Torque leaves a robot's shoulder-size joint through this flange, with peaks of 802 N m and a tilting moment of up to 810 N m; 1000 are needed a year. From the reducer's output face (Ø112, 16 M6 threads on a 100 mm circle, a Ø4 hole 5 mm deep at 11.25° for a dowel that is pressed into the flange), the next link's skirt reaches over the flange with a Ø164 bore and a seat 17 mm out, with 16 countersunk radial M6 holes at 7 mm, from 11.25°, and a Ø4 dowel slot at 0°, 2 mm out. A 1.5 mm sealing cord lies in the corner of its bore and seat. A seal in the joint's housing lies between 4 and 7 mm behind the face, and its lip runs on Ø160 at 5 mm; the reducer's fixed case, Ø132, begins 4 mm behind the face. A hollow shaft, Ø32 with a Ø50 flange 3 mm thick, is fixed at 10 mm out by four M3 screws on a 42 mm circle, from 45°, and a Ø3 dowel at 0°; nothing may stand out past the seat.

Two rings of highly loaded threads and screws meet in this one disc, so I turn it from 7075-T6, drill it and anodise it. In a tilt of 810 N m the most loaded reducer screw pulls 4 × 810 / (16 × 0.1) = 2.0 kN, and at 802 N m each holds another 1 kN sideways. A 10 mm web lies under their heads, and a recess of Ø112 by 3 mm centres it on the reducer.

Round the web stands a rim 20 mm long and 21 mm thick. It is that thick so that the radial M6 threads can be 12 mm deep and blind. It also makes a pocket, Ø122 and 7 mm deep, in which the 6 mm screw heads and the shaft's flange stay below the seat. The outside is Ø163.94, 0.06 mm under the skirt's bore, with a chamfered corner for a sealing cord. On the back a thin collar of Ø160, with a 2 mm wall, is the seal's track.

CAD program (CadQuery, mm):

```python
"""Large output flange.

The reducer's output face lies at z = -100, and the next link is toward -z. +x points to the dowel slot in that link's skirt;
angles turn from +x to +y, which is clockwise as seen from the next link.
"""

import math
import cadquery as cq

GAP = 1  # between two links
SPIGOT_PLAY = 0.06  # off a coupling's spigot: so little that its screws close the skirt on it
DRAW = 0.1  # a spigot's threads lie this much further from the seat than the countersinks, so that the screws draw it home
O_CORNER = 2.1
TRACK_H = 3.5
TRACK_WALL = 2
LEAD_IN = 0.5
PILOT = 3  # length of a centring recess
PIN_D, PIN_DEPTH = 4, 6.5  # dowels clock every bolted joint from the base to the tool flange; depth is that of the press
SMALL_DIAMOND_D, SMALL_DIAMOND_DEPTH = 3, 3.5  # where a close pilot centres the piece, the pin's head is relieved along the radius

# coupling to the next link
port_r, port_length, band, spigot = 90, 20, 2, 82
screw_m, screw_length, screw_count = 6, 16, 16

# joint
front = 96
output_d, output_pcd, output_count = 112, 100, 16
seal_d = 160
shaft_bearing_d = 30
flange_web = 10

PITCH = 1  # of M6
CLEAR = 6.6  # for M6
SUNK_BELOW = 0.4

back = -front - GAP
z_flange = back - port_length
z_output = back - PILOT
floor = z_output - flange_web
tip = TRACK_H - front

bore = shaft_bearing_d / 2 + 1
shaft_screw_r = bore + 5
recess = spigot - 3 * screw_m - 3
r = spigot - SPIGOT_PLAY / 2
track = seal_d / 2
pilot_r = output_d / 2

# The half section, revolved about z
flange = (
    cq.Workplane("XZ")
    .polyline([
        (bore, floor + LEAD_IN), (bore + LEAD_IN, floor),
        (recess, floor),
        (recess, z_flange + LEAD_IN), (recess + LEAD_IN, z_flange),
        (r - O_CORNER, z_flange), (r, z_flange + O_CORNER),
        (r, back - LEAD_IN), (r - LEAD_IN, back),
        (track, back),
        (track, tip - 1), (track - 1, tip),
        (track - TRACK_WALL, tip), (track - TRACK_WALL, back),
        (pilot_r + LEAD_IN, back), (pilot_r, back - LEAD_IN),
        (pilot_r, z_output),
        (bore + LEAD_IN, z_output), (bore, z_output - LEAD_IN),
    ])
    .close()
    .revolve(360, (0, 0, 0), (0, 1, 0))
)

# Screws and dowel to the reducer's output, and threads and dowel for the hollow shaft
web = cq.Workplane("XY", origin=(0, 0, floor))
flange = (
    flange
    .copyWorkplane(web).polarArray(output_pcd / 2, 0, 360, output_count).circle(CLEAR / 2).cutBlind(flange_web)
    .copyWorkplane(web).polarArray(output_pcd / 2, 180 / output_count, 360, 1).circle(PIN_D / 2).cutBlind(flange_web)
    .copyWorkplane(web).polarArray(shaft_screw_r, 45, 360, 4).circle(3 / 2).cutBlind(flange_web)
    .copyWorkplane(web).pushPoints([(shaft_screw_r, 0)]).circle(SMALL_DIAMOND_D / 2).cutBlind(SMALL_DIAMOND_DEPTH)
)

# Threads and pin hole round the spigot; a blind thread has three pitches of drilled hole under it
depth = math.ceil(screw_length + SUNK_BELOW - (port_r - band - spigot) + 1.5 * PITCH)
z_screws = z_flange + port_length / 2 + DRAW
thread = cq.Workplane("YZ", origin=(spigot, 0, z_screws)).circle(screw_m / 2).extrude(-depth)
drilled = cq.Workplane("YZ", origin=(spigot, 0, z_screws)).circle((screw_m - PITCH) / 2).extrude(-(depth + 3 * PITCH))
screw_hole = thread.union(drilled)
for k in range(screw_count):
    # the even ring leaves the place at 0 degrees to a dowel
    flange = flange.cut(screw_hole.rotate((0, 0, 0), (0, 0, 1), (k + 0.5) * 360 / screw_count))

pin_z = port_length - PIN_D - 1
flange = flange.cut(cq.Workplane("YZ", origin=(spigot, 0, z_flange + pin_z)).circle(PIN_D / 2).extrude(-PIN_DEPTH))

result = flange
```
